Stems and twigs get caught between a mower's left front caster and the arm that holds it. We want a guard that travels with the arm and pushes them aside before the wheel arrives.

Take the wheel's axle and middle plane as datum. The wheel is 86 mm in diameter and 24 mm wide to each side, 25 mm at the hub. The arm is on the outside, with its outer face 34 mm from the middle plane. It has two M3 threads, 16.5 mm before and behind the axle. A 22 mm washer, 4 mm thick, sits on the arm round the axle and must stay reachable.

The caster swivels about an upright axis 32 mm ahead of the axle. Keep within 80 mm of that axis.

Stems press with up to 25 N in front of the wheel. A stone may break the guard, and it is then replaced. 3,000 a year.

It has to bend a little and be cheap to replace, which suits a moulding in PA6-GF30.

A side plate lies on the arm's outer face, held by the two screws, with a 22.6 mm opening round the axle's washer. From it a hoop runs forward, crosses 76 mm ahead of the axle and returns along the wheel's inner side, so stems are parted on both sides.

The hoop is about 11 mm high and 3.5 mm thick. Two lips stiffen its front bar. The side plate is 7 mm thick but hollowed to a 2 mm web with a rim, which keeps the walls even for moulding.

That plate is also where it will break. A stem at the wheel's inner edge presses 60 mm from it, so its front part sees 25 × 60 / 31 mm³ = 48 MPa, about half of what damp material stands. A plate 5 mm thick would see 25 × 60 / 17 mm³ = 88 MPa, about nine tenths, which is too much for a load that keeps coming back. A hit of roughly 50 N at the wheel's inner edge snaps the 7 mm plate, and two screws release the remains.

The hoop also bends towards the wheel under a stem's 25 N. The plate's front part, 45 mm long, turns by 1500 × 45 / (6000 × 144) = 0.08 rad, which swings the hoop's free end 15 × 0.08 = 1.2 mm towards the wheel. The front bar's own bending adds about 3 mm.

So the outer face of the hoop's inner side lies 34 mm from the middle plane, and its end swings about 4 mm in a gap of 6.5 mm. At 29 mm the gap would be only 1.5 mm, and the hoop would rub on the wheel.

The part in CadQuery (millimetres):

```python
"""Left caster guard. About the caster's axle: the side plate lies on the arm, and the hoop runs round the front of the wheel."""

import math
import cadquery as cq

DRAFT = 1.5
CLEAR_M3 = 3.4
ARM_T = 4
ARM_W = 30
GUARD_SCREW, GUARD_REACH, GUARD_HOOP, GUARD_HEIGHT, GUARD_LIP = 16.5, 76, 34, 11, (3, 1.8)  # the hoop has 6.5 mm to bend in before it meets the wheel
GUARD_T = 7  # side plate, over its rim
GUARD_PLATE = [(-GUARD_REACH, 5.5), (-24, 5.5, 14), (0, 20, 14), (19, 8, 10), (32, 4, 3)]


def hand_of(points):
    """1 if the outline runs counter-clockwise, else -1."""
    return 1 if sum(a[0] * b[1] - a[1] * b[0] for a, b in zip(points, points[1:] + points[:1])) > 0 else -1


def outline(points):
    """A closed sketch through (u, v) or (u, v, corner radius)."""
    corners = [p[:2] for p in points[::hand_of(points)]]
    sketch = cq.Sketch().polygon([*corners, corners[0]])
    for u, v, radius in (p for p in points if len(p) > 2 and p[2]):
        sketch = sketch.vertices(cq.selectors.NearestToPointSelector((u, v, 0))).fillet(radius).reset()
    return sketch


def both(half):
    """A whole outline from its half at v >= 0."""
    return [*half, *[(p[0], -p[1], *p[2:]) for p in half[::-1] if p[1]]]


def oblong(u0, u1, v0, v1, radius=0):
    return [(u0, v0, radius), (u1, v0, radius), (u1, v1, radius), (u0, v1, radius)]


def lean(height, angle):
    return height * math.tan(math.radians(angle))


def inset(points, depth, least=1.5):
    """The outline moved inward by depth, with no corner radius under least."""
    corners, hand, out = [cq.Vector(*p[:2]) for p in points], hand_of(points), []
    for k, p in enumerate(corners):
        before, after = (p - corners[k - 1]).normalized(), (corners[(k + 1) % len(corners)] - p).normalized()
        moved = p + cq.Vector(0, 0, hand).cross(before + after) * (depth / (1 + before.dot(after)))
        radius = points[k][2] if len(points[k]) > 2 else 0
        out.append((moved.x, moved.y, radius and max(radius - math.copysign(1, before.cross(after).z * hand) * depth, least)))
    return out


def slab(points, start, end, angle=DRAFT, plane="XY"):
    """The outline at start, carried to end and narrowing by its draft."""
    tip = inset(points, lean(abs(end - start), angle), 0)
    return (
        cq.Workplane(plane)
        .workplane(offset=start)
        .placeSketch(outline(points), outline(tip).moved(cq.Location((0, 0, end - start))))
        .loft(ruled=True)
    )


def posts(spots, root, tip, diameter, angle, plane="XY"):
    """Round bosses (or holes) from root to tip, with their diameter at the tip."""
    height, way = abs(tip - root), 1 if tip > root else -1
    cone = cq.Solid.makeCone(diameter / 2 + lean(height, angle), diameter / 2, height, cq.Vector(0, 0, 0), cq.Vector(0, 0, way))
    return cq.Workplane(plane).workplane(offset=root).pushPoints(spots).eachpoint(lambda loc: cone.moved(loc), True)


AXIS = [(0, 0)]
SCREWS = [(side * GUARD_SCREW, 0) for side in (-1, 1)]

seat, reach = ARM_W + ARM_T, GUARD_REACH
hoop = [(-reach + 8, -seat - 1), (-reach, -seat - 1), (-reach, 12, 14), (-reach + 17, GUARD_HOOP, 14), (-30, GUARD_HOOP), (-30, GUARD_HOOP - 3.5), (-reach + 18.5, GUARD_HOOP - 3.5, 10.5), (-reach + 3.5, 10.5, 10.5), (-reach + 3.5, -seat + 4), (-reach + 8, -seat + 0.2)]

guard = (
    slab(both(GUARD_PLATE), seat, seat + GUARD_T, 3, "XZ")
    .cut(slab(inset(both([(-reach - 3, 5.5), *GUARD_PLATE[1:]]), 1.7), seat + GUARD_T, seat + 2, 3, "XZ"))
    .union(posts(AXIS, seat + 1, seat + 4.5, 26, 3, "XZ"))
    .union(posts(SCREWS, seat + 1, seat + 4, 9.4, 3, "XZ"))
)
for side in (-1, 1):
    top, (proud, thick) = side * (GUARD_HEIGHT / 2 - 0.2), GUARD_LIP
    guard = guard.union(slab(hoop, 0, top))
    guard = guard.union(slab(oblong(-reach - proud, -reach + 2, 1 - seat, 4, 1.5), top - side * thick, top))

guard = (
    guard.union(slab(oblong(-reach + 0.2, -reach + 3.3, -seat + 1, -seat + 12), 0, 13))
    .cut(posts(AXIS, seat + GUARD_T, seat, 22.6, 3, "XZ"))
    .cut(posts(SCREWS, seat + GUARD_T, seat + 2, 6.4, 3, "XZ"))
    .cut(cq.Workplane("XZ").workplane(offset=seat).pushPoints(SCREWS).circle(CLEAR_M3 / 2).extrude(2))
)

result = guard
```
